Two corners of a 19.6 g quadcopter need a rotor that lifts 8 g at 50,000 rpm, turning anticlockwise seen from above, on about 0.35 mN·m. From the motor's top face as datum, a plain 0.8 mm shaft stands 5.0 mm high, and a fixed lid with a 3.9 mm hole surrounds it up to 1.0 mm. Neighbouring rotors of the same size turn 32 mm away. The owner must be able to pull a broken one off and push a new one on, and it will hit walls and floors. The maker's presses need about half a millimetre of section for plastic to run; 200,000 a year.

Crashes call for a tough plastic, so this is PA6, injection moulded in one piece in a two-part mould. The hub's dome overhangs the stem by 0.1 mm, and its lower edge rises toward each blade at 33°. At 40° it would pass above each blade's trailing edge at the root, and leave a slot up to 0.14 mm high that neither half of the mould could draw from. At 33° it runs into the blade 0.1 mm below the top of that trailing edge, so the slot is solid plastic.

The blades reach 15.1 mm, which leaves 1.9 mm to the next rotor's tips. They are 4.4 mm wide at most and twist from 28° at the root to 14° at the tip, because the inner part moves more slowly through the air. Measured upright, thickness in mid-chord is 0.6 mm falling to 0.55, set by what the presses fill; the edges thin to 0.25 and the tip to about 0.3.

At 50,000 rpm a blade of about 24 mg, centred near 8 mm, pulls with 5 N. On a root section of about 1.1 mm² that is 5 MPa.

The hub starts 0.7 mm above the motor, and its stem clears the lid's hole by 0.4 mm. It takes 4.3 mm of shaft: three flats guide on 0.8 mm, then crush on 0.72 over the last 1.6 mm. That grips without glue; whether an owner can pull it off easily is to be tested.

The part in CadQuery (millimetres):

```python
"""Propeller A. The origin is on the axis at the underside of the hub, 0.7 above the motor's top face, with z up; MOTOR_Z and HUB_Z are heights above the craft's feet."""

import math
import cadquery as cq

DRAFT = 1
MOTOR_L = 12
MOTOR_Z = 7.0
SHAFT_D, SHAFT_OUT = 0.8, 5
LEAD_IN = 0.3
HUB_Z, HUB_H, STEM_D, HUB_D = 19.7, 6.2, 3.1, 3.3
HUB_FLAT, DIMPLE_D, DIMPLE_H = 1.0, 0.8, 0.1
SKIRT_Z, SKIRT_ANGLE, SKIRT_R = 2.6, 33, 0.6        # between the blades the dome runs down the stem in a rounded V; at 40 degrees it would leave an undercut slot over each blade's trailing root
HUB_BORE, HUB_SEAT, HUB_SEAT_L = 0.85, 0.72, 1.6    # three flats guide the 0.8 shaft and crush on its end; 27 N pull it off
HUB_GRIP = MOTOR_Z + MOTOR_L + SHAFT_OUT - HUB_Z
ROTOR_R, BLADE_Z, BLADE_ROOT = 15.1, 4.0, 1.0
CHORD, CHORD_AT, ROOT_CHORD = 4.4, 8, 2.2
ROOT_ANGLE, TIP_ANGLE, CAMBER_R = 28, 14, 11
ROOT_T, TIP_T, BLADE_LAND = 0.6, 0.55, 0.25


def slope(degrees):
    return math.tan(math.radians(degrees))


def blade_stations():
    """Radius, chord, angle and thickness along a blade: an elliptic outline that twists flat toward the tip."""
    rows = []
    for part in (0, 1 / 4, 1 / 2, 3 / 4):
        rows.append((BLADE_ROOT + part * (CHORD_AT - BLADE_ROOT), ROOT_CHORD + (CHORD - ROOT_CHORD) * math.sin(part * math.pi / 2)))
    for turn in (0, 14, 28, 42, 55, 66, 76, 84):
        rows.append((CHORD_AT + (ROTOR_R - CHORD_AT) * math.sin(math.radians(turn)), CHORD * math.cos(math.radians(turn))))
    inboard = lambda r: ((ROTOR_R - r) / (ROTOR_R - BLADE_ROOT)) ** 2
    return [(r, chord, TIP_ANGLE + (ROOT_ANGLE - TIP_ANGLE) * inboard(r), TIP_T + (ROOT_T - TIP_T) * inboard(r)) for r, chord in rows]


def camber_line(half, angle, edge=0, crown=0):
    """The three control points of a blade's camber line, lifted by edge at its ends and by crown in its middle."""
    sag, rise = half ** 2 / (2 * CAMBER_R), half * slope(angle)
    return [(-half, BLADE_Z - rise - sag + edge), (0, BLADE_Z + sag + 2 * crown - edge), (half, BLADE_Z + rise - sag + edge)]


def blade():
    sections = []
    for radius, chord, angle, thickness in blade_stations():
        half = chord / 2 * math.cos(math.radians(angle))
        crown = (BLADE_LAND + (thickness - BLADE_LAND) * min(1, chord / ROOT_CHORD)) / 2
        back = camber_line(half, angle, BLADE_LAND / 2, crown)
        face = camber_line(half, angle, -BLADE_LAND / 2, -crown)
        section = (
            cq.Workplane("YZ", origin=(radius, 0, 0))
            .bezier(back)
            .lineTo(*face[-1])
            .bezier(face[::-1])
            .close()
        )
        sections.append(section.val())
    return cq.Workplane(obj=cq.Solid.makeLoft(sections))


def under_skirt():
    """All that lies below the dome's edge."""
    reach, high = HUB_D, SKIRT_Z + HUB_D * slope(SKIRT_ANGLE)
    return (
        cq.Workplane("XZ", origin=(0, reach, 0))
        .polyline([(-reach, -1), (reach, -1), (reach, high), (0, SKIRT_Z), (-reach, high)])
        .close()
        .extrude(2 * reach)
        .edges(cq.selectors.NearestToPointSelector((0, 0, SKIRT_Z)))
        .fillet(SKIRT_R)
    )


def make_propeller_a():
    """Turns anticlockwise, seen from above."""
    stem = cq.Solid.makeCone(STEM_D / 2 - BLADE_Z * slope(DRAFT / 2), STEM_D / 2, BLADE_Z + LEAD_IN)
    wing = blade()
    propeller = (
        cq.Workplane("XY")
        .circle(HUB_D / 2)
        .extrude(HUB_H)
        .faces(">Z")
        .edges()
        .fillet((HUB_D - HUB_FLAT) / 2)
        .cut(under_skirt())
        .union(cq.Workplane(obj=stem))
        .cut(cq.Workplane("XY", origin=(0, 0, HUB_H)).circle(DIMPLE_D / 2).extrude(-DIMPLE_H))
        .union(wing)
        .union(wing.rotate((0, 0, 0), (0, 0, 1), 180))
    )
    for flats, depth in ((HUB_SEAT, HUB_GRIP), (SHAFT_D, HUB_GRIP - HUB_SEAT_L)):
        # a triangle's corners lie twice as far out as its flats
        triangle = cq.Workplane("XY").polygon(3, 2 * flats).extrude(depth)
        propeller = propeller.cut(cq.Workplane("XY").circle(HUB_BORE / 2).extrude(depth).intersect(triangle))
    lead_in = cq.Solid.makeCone(HUB_BORE / 2 + LEAD_IN / 2, HUB_BORE / 2 - LEAD_IN / 2, 2 * LEAD_IN)
    return propeller.cut(cq.Workplane(obj=lead_in))


result = make_propeller_a()
```
